A tilting rack clamps meat between a fixed grid and a loose one. This part stands on the fixed grid's lower end and holds a rod of the loose grid at a chosen distance. Datum: the outer face and the top face of the fixed grid's end bar.

- The end bar is 10 mm square, in 304; the part is fixed to it for good.
- The loose grid's rod is 8 mm thick and parallel to the end bar. Its centre lies 3 mm outside the outer face, at 16.5, 47.5, 78.5 or 109.5 mm above the top face, to match supports at the far end.
- The rod goes in from the upper end of the rack, and weight keeps it there at tilts of 33° to 90°, with either face up.
- The grids' rods leave a space 63 mm wide for the part.
- Load: 83 N down the slope, at any setting.
- Fire, fat, washing. 600 a year.

Four settings in one piece suggest a comb, laser cut from 4 mm 304 plate and tumbled. It stands on edge in the space between the rods.

The notches open towards the rack's upper end, so at every tilt the rod's weight pulls it to the closed end. They are 8.6 mm wide for the 8 mm rod and 17 mm deep, with mouths rounded to 4 mm to lead it in. The metal above and below each notch holds the rod when the rack is turned over.

A step is cut into the foot. The comb sits on top of the end bar and also reaches down its outer face, so the weld has two sides and the comb can't tip.

The plate is 34 mm wide, with 17 mm left behind each notch. With the rod in the top notch, 83 N at 93 mm bends the lowest one with 7.7 Nm, or 40 MPa.

CAD program (CadQuery, mm):

```python
"""Lower comb."""

import cadquery as cq

PLATE = 4
TUBE_D = 25
GRID_START = 148
GRID_BAR = 10
GRID_ROD = 6
GRID_FACE = TUBE_D / 2 + GRID_BAR
COMB_W = 34
COMB_T = PLATE
COMB_ENDS = (5, 146)
COMB_PITCH = 31
HANGER_D = 8
HANGER_XS, HANGER_Z = (145, 583), GRID_FACE + 2 * GRID_ROD + 0.5 + HANGER_D / 2


def make_upper_comb():
    """x = 0 is the middle of the loose grid's rod (the hanger) in a notch; x runs up the rack.

    The end bar's outer face is at x = 3 and its top face at z = 22.5.
    """
    tip = 13
    notches = (
        cq.Workplane("XZ")
        .pushPoints([(tip, HANGER_Z + i * COMB_PITCH) for i in range(4)])
        .slot2D(2 * tip + HANGER_D, HANGER_D + 0.6)
        .extrude(COMB_T, both=True)
    )
    return (
        cq.Workplane("XZ")
        .center(tip - COMB_W / 2, sum(COMB_ENDS) / 2)
        .rect(COMB_W, COMB_ENDS[1] - COMB_ENDS[0])
        .extrude(COMB_T / 2, both=True)
        .cut(notches)
        .edges("|Y")
        .edges("<X or >X")
        .fillet(4)
    )


# seat for the grid's end bar
seat = (
    cq.Workplane("XY")
    .box(COMB_W, COMB_W, COMB_W, centered=(False, True, False))
    .translate((GRID_START - HANGER_XS[0], 0, GRID_FACE + 0.1 - COMB_W))
)

result = make_upper_comb().cut(seat)
```
